Closes a toy car's steering box, holds its motor and gear, and carries both front struts. Datum: the box's rim, at its front face; x left, y rear, z up, in mm.

- Box: 33.6 wide, 55.7 long; 2.6 mm screws at (±14.8, 25.5) and (±14.8, 50.5).
- Motor: can 20.1 x 15.1 x 25, shaft forward, front face at y 19.5, axis z 19.2; an 8 mm ring, 2 long, centres it.
- Motor's back stop: part of the box, 4 wide, y 47.1 to 52.6 at the rim, up to z 17.2. It must pass through the cover.
- Compound gear: y 5 to 17.2, largest radius 14.5, on a 2 x 24 pin along y at z 2.4.
- Nose guard: lies 0.1 in front of the cover, as wide as the box, up to z 25.4.
- Centring spring: on a 5.2 mm post at y 28.5, top z −9.1. The coil must stay below z −12.1.
- Strut eyes: 6 mm bore, 8 long, along y at (±29, 29, 51.7); screws from the front. Each strut leans 10° outward toward its foot, and its spring seat is 11 mm across.
- Load: 97 N up each strut. The motor gives off 1.2 W.
- Indoors; one a year.

Motor and gear must keep their 16.8 mm centres, so one piece holds both. The ring's seat (8.05 mm) and the gear pin's seat (2.05 mm) are cut in one jig, from the cover's front. The rest is printed in PA12 powder, since a mould for a single cover can't pay.

A hood with 1.8 mm walls shuts in the gears, once the nose guard covers the two holes that the seats leave in its front. The motor slides into a cradle from behind, and the box's stop, which rises through a slot in the flange, keeps it there. Windows above and beside the can let its heat out.

The strut tower is a 4.5 mm plate across the cradle, with a window in its middle. Each eye turns on a 5.8 mm spigot, which bears 97 N x 4.3 mm / 19 mm³ = 22 MPa.

Under the cover a round keeper reaches down to z −12.1. Its 5.8 mm recess takes the head of the spring's post, so the coil can't climb off. The flange under the four screws is 2.5 mm thick.

The model, in FreeCAD:

```python
"""Steering cover. Holds the steering motor and its compound gear, and carries the front struts.

Drawn in the car's own frame, where the brief's datum lies at (0, -112.5, 47.6).
"""

from math import cos, radians, sin, sqrt
import FreeCAD as App
import Part
from FreeCAD import Vector

SIDES = (1, -1)  # left, right
Y, Z = Vector(0, 1, 0), Vector(0, 0, 1)
WALL = 1.8
GAP = 0.3  # running play between printed faces
PILOT_D = 2.1
CLEAR_D = 2.9
EAR = 2.5  # what a 2.6 x 8 screw clamps
MODULE = 0.6
MOTOR_TEETH = 9
LAY_TEETH = 47
FIRST_CENTRES = MODULE * (MOTOR_TEETH + LAY_TEETH) / 2
LAY_L = 12.2
LAY_PIN_SEAT, LAY_PIN_ROOM = 2.05, 24.5  # the hole is blind behind, and the nose guard shuts its front
GEAR_START = 2.3  # pinion and compound gear start this far from the motor's face
MOTOR_130 = (20.1, 15.1, 25, 5, 3, 6.15, 1.6, 9, 9.9, 2.3)  # the FA-130 outline
MOTOR_SEAT_D, MOTOR_SEAT_L = 8.05, 2  # reamed; it takes the ring on the motor's boss
NOSE_X = 16.8
NOSE_Y = -112.5
NOSE_BACK = -56.8
NOSE_TOP = 47.6
STEER_LAY_Z, STEER_MOTOR_Y = 50, -93
STEER_MOTOR_Z = STEER_LAY_Z + FIRST_CENTRES
COVER_SCREWS = [(14.8, -87), (14.8, -62)]
POST_Y = -84
POST_TOP = 38.5
KEEPER_Z = 35.5
PEG_D = 5.5
STRUT_LUG = 4.5
STRUT_L = 49
EYE_D = 9.4
EYE_L = 8
SPIGOT_D = 5.8
SEAT_D = 11
FRONT_EYE, FRONT_LEAN = Vector(37.5, -83.5, 51), 10
FRONT_TOP = FRONT_EYE + Vector(-sin(radians(FRONT_LEAN)), 0, cos(radians(FRONT_LEAN))) * STRUT_L


def block(x, y, z):
    """A block between two values on each axis."""
    return Part.makeBox(x[1] - x[0], y[1] - y[0], z[1] - z[0], Vector(x[0], y[0], z[0]))


def peg(at, way, d, length):
    """A round boss or hole that starts at a point and runs one way."""
    return Part.makeCylinder(d / 2, length, at, way)


def bore(at, way, d, length, lead=0.3):
    """A hole with a lead-in at the mouth."""
    mouth = Part.makeCone(d / 2 + lead, d / 2, lead, at, way)
    return mouth.fuse(peg(at + way * lead, way, d, length - lead))


def outline(y, points):
    """A closed outline in x and z on the plane at y."""
    corners = [Vector(x, y, z) for x, z in points]
    return Part.Face(Part.makePolygon(corners + corners[:1]))


def both(points):
    """Points on the left and their mirror images on the right."""
    return [(side * p[0], *p[1:]) for p in points for side in SIDES]


def whole(half):
    """A path or outline from its left half, which runs from the middle outward."""
    return [(-p[0], *p[1:]) for p in half[::-1] if p[0]] + list(half)


def can_outline(motor, play=0.0):
    """A motor's can, round with two flats."""
    r, h = motor[0] / 2 + play, motor[1] / 2 + play
    w = sqrt(r**2 - h**2)
    a, b, c, d, right, left = [
        Vector(x, STEER_MOTOR_Y, STEER_MOTOR_Z + z)
        for x, z in [(w, -h), (w, h), (-w, h), (-w, -h), (r, 0), (-r, 0)]
    ]
    return Part.Face(Part.Wire([
        Part.Arc(a, right, b).toShape(),
        Part.LineSegment(b, c).toShape(),
        Part.Arc(c, left, d).toShape(),
        Part.LineSegment(d, a).toShape(),
    ]))


def spigot(eye, way):
    """The shoulder and hollow spigot that a strut's eye turns on; way points to its screw."""
    start = eye - way * (EYE_L / 2 + GAP)
    shoulder = peg(start, way * -1, EYE_D - 1, 2)
    pin = peg(start, way, SPIGOT_D, EYE_L + 2 * GAP)
    hole = bore(start + way * (EYE_L + 2 * GAP), way * -1, PILOT_D, EYE_L + GAP)
    return shoulder.fuse(pin).cut(hole)


wall_y, gear_end = STEER_MOTOR_Y - MOTOR_SEAT_L, STEER_MOTOR_Y - GEAR_START - LAY_L - GAP
motor_top, back = STEER_MOTOR_Z + MOTOR_130[1] / 2 + WALL, NOSE_BACK - 0.7
hood = whole([(0, motor_top), (10, motor_top), (NOSE_X, motor_top - 8), (NOSE_X, NOSE_TOP)])
room = whole([(0, motor_top - WALL), (9.2, motor_top - WALL), (NOSE_X - WALL, motor_top - 8.7), (NOSE_X - WALL, NOSE_TOP)])
tower_y = FRONT_TOP.y + SEAT_D / 2 + 0.5

cover = outline(NOSE_Y, hood).extrude(Y * (STEER_MOTOR_Y - NOSE_Y))
cover = cover.cut(outline(NOSE_Y + WALL, room).extrude(Y * (wall_y - NOSE_Y - WALL)))

tower = whole([(0, FRONT_TOP.z + 2), (FRONT_TOP.x - 1, FRONT_TOP.z + 5), (FRONT_TOP.x + 5, FRONT_TOP.z + 3), (FRONT_TOP.x + 4, FRONT_TOP.z - 5), (NOSE_X + 1.5, 72), (NOSE_X, NOSE_TOP + 1)])
window = outline(tower_y, whole([(16, FRONT_TOP.z - 4), (8, motor_top + 4)])).extrude(Y * STRUT_LUG)
window = window.makeFillet(2, [e for e in window.Edges if e.BoundBox.YLength > STRUT_LUG / 2])

cover = cover.multiFuse([
    block((-3, 3), (NOSE_Y, gear_end), (NOSE_TOP, STEER_LAY_Z + 3)),
    block((-NOSE_X - 1, NOSE_X + 1), (STEER_MOTOR_Y, back), (NOSE_TOP, NOSE_TOP + EAR)),
    block((-5, 5), (STEER_MOTOR_Y, STEER_MOTOR_Y + 7), (NOSE_TOP, STEER_MOTOR_Z)),
    block((-1.2, 1.2), (STEER_MOTOR_Y, tower_y), (NOSE_TOP, STEER_MOTOR_Z)),
    peg(Vector(0, POST_Y, NOSE_TOP), Z * -1, PEG_D + 3, NOSE_TOP - KEEPER_Z),  # keeps the centring spring on its post
    can_outline(MOTOR_130, WALL).extrude(Y * (MOTOR_130[2] - 1)),
    outline(tower_y, tower).extrude(Y * STRUT_LUG).cut(window),
    *[spigot(Vector(side * FRONT_TOP.x, FRONT_TOP.y, FRONT_TOP.z), Y * -1) for side in SIDES],
]).removeSplitter()

vent = (STEER_MOTOR_Y + 3, tower_y - 2)  # windows over and beside the can let its heat out
for tool in [
    bore(Vector(0, POST_Y, KEEPER_Z), Z, PEG_D + GAP, POST_TOP - KEEPER_Z + 0.5),
    can_outline(MOTOR_130, GAP).extrude(Y * MOTOR_130[2]),
    block((-4.5, 4.5), vent, (STEER_MOTOR_Z, motor_top)),
    block((-NOSE_X, NOSE_X), vent, (STEER_MOTOR_Z - 4, STEER_MOTOR_Z + 4)),
    peg(Vector(0, NOSE_Y, STEER_MOTOR_Z), Y, MOTOR_SEAT_D, STEER_MOTOR_Y - NOSE_Y),
    bore(Vector(0, NOSE_Y, STEER_LAY_Z), Y, LAY_PIN_SEAT, LAY_PIN_ROOM),
    block((-2.3, 2.3), (STEER_MOTOR_Y + MOTOR_130[2] + 1, back - 1.5), (NOSE_TOP, NOSE_TOP + EAR)),
    *[peg(Vector(x, y, NOSE_TOP), Z, CLEAR_D, EAR) for x, y in both(COVER_SCREWS)],
]:
    cover = cover.cut(tool)

result = cover.removeSplitter()
Part.show(result)
```
